- Closes the flat back of a bedside chest against dust and keeps the frame square. One per chest, 1,500 a year.
- Datums: the floor and the chest's middle.
- It lies on a flush frame: rails at heights 186–251 and 663–728 mm, and uprights 45 mm wide at ±265.
- The posts have rebates with side walls at ±404.3, open at the top (740). They end at 182 in corners of 6 mm radius.
- The wall is 25 mm behind the frame. A charger 20 mm deep must fit between panel and wall.
- Seen from behind, the charger's screws pass through at 318.3 and 342.3 left of the middle, height 680, and a cord tie's at 203 on the same side, height 695.5. All are 4.2 mm.
- The owner must reach through from inside, just under the top rail at the middle, to screw a bracket to the wall and tighten a strap.

The frame takes the drawer loads, so the back can be thin. It is 4 mm plywood, cut on a nesting router and painted, and it leaves 21 mm to the wall for the 20 mm charger.

At 807.6 × 551 mm it has half a millimetre of play at each side. Its lower edge stops at 188.5 mm, so the square corners clear the rebates' rounded ends. Twelve countersunk 3.5 mm screws hold it, four into each rail and two into each upright, which lets it brace the frame.

The hand hole is 160 × 90 mm, with its top edge level with the underside of the top rail. Its 20 mm corners suit the router and are kind to a wrist. Three 4.5 mm holes pass the charger's and the tie's screws into the top rail.

CAD program (CadQuery, mm):

```python
"""Back. Drawn flat, its outer face up and y the height above the floor."""

from math import sqrt
import cadquery as cq

HEIGHT = 762
TOP_T = 22
R = 447  # face of rails, borders and shut drawers
CASE_BOTTOM, CASE_TOP = 182, HEIGHT - TOP_T
POST = 50
POST_R = sqrt(R**2 - (POST / 2) ** 2) - POST / 2  # a post's outer corners lie on the case's face
DECK_T = {"top": 12, "bottom": 4}
BACK_RAIL_H = 65
FRAME_X = POST_R - POST / 2
FRAME_Z = (CASE_BOTTOM + DECK_T["bottom"], CASE_TOP - DECK_T["top"])
UPRIGHT_Z = (FRAME_Z[0] + BACK_RAIL_H, FRAME_Z[1] - BACK_RAIL_H)
BACK_T, BACK_REBATE, REBATE_CORNER, BACK_SCREW_X = 4, 8, 6, (-360, -120, 120, 360)
BACK_SCREW_Z = {"bottom": FRAME_Z[0] + BACK_RAIL_H / 2, "top": FRAME_Z[1] - BACK_RAIL_H / 2}
UPRIGHT_SCREW_Z = [sum(UPRIGHT_Z) / 2 + z for z in (-130, 130)]
HAND_HOLE, HAND_HOLE_CORNER = (160, 90), 20  # under the top rail, to reach the wall restraint with the upper drawer taken out
BEARER_X = 254
BEARER_T = 22
UPRIGHT_X = BEARER_X + BEARER_T / 2
PANEL_SCREW = 3.5
FRAME_HOLE = 4.5
CHARGER_Z = 680
CHARGER_X = POST_R + POST / 2
CHARGER_SCREWS = (104, 128)
TIE_EAR = 13
TIE_X = 190
FITTINGS = [(CHARGER_X - x, CHARGER_Z) for x in CHARGER_SCREWS] + [(TIE_X + TIE_EAR, BACK_SCREW_Z["top"])]
SIDES = (-1, 1)


def back_screws():
    return [(x, z) for x in BACK_SCREW_X for z in BACK_SCREW_Z.values()] + [(s * UPRIGHT_X, z) for s in SIDES for z in UPRIGHT_SCREW_Z]


hand_hole = cq.Sketch().rect(*HAND_HOLE).vertices().fillet(HAND_HOLE_CORNER)

back = (
    cq.Workplane("XY")
    .moveTo(0, (CASE_BOTTOM + REBATE_CORNER + CASE_TOP) / 2)
    .rect(2 * (FRAME_X + BACK_REBATE) - 1, CASE_TOP - CASE_BOTTOM - REBATE_CORNER - 1)
    .extrude(-BACK_T)
    .pushPoints(back_screws())
    .cskHole(PANEL_SCREW + 0.5, 2 * PANEL_SCREW, 90, depth=BACK_T)
    .pushPoints([(-x, z) for x, z in FITTINGS])
    .hole(FRAME_HOLE, BACK_T)
    .pushPoints([(0, UPRIGHT_Z[1] - HAND_HOLE[1] / 2)])
    .placeSketch(hand_hole)
    .cutBlind(-BACK_T)
)

result = back
```
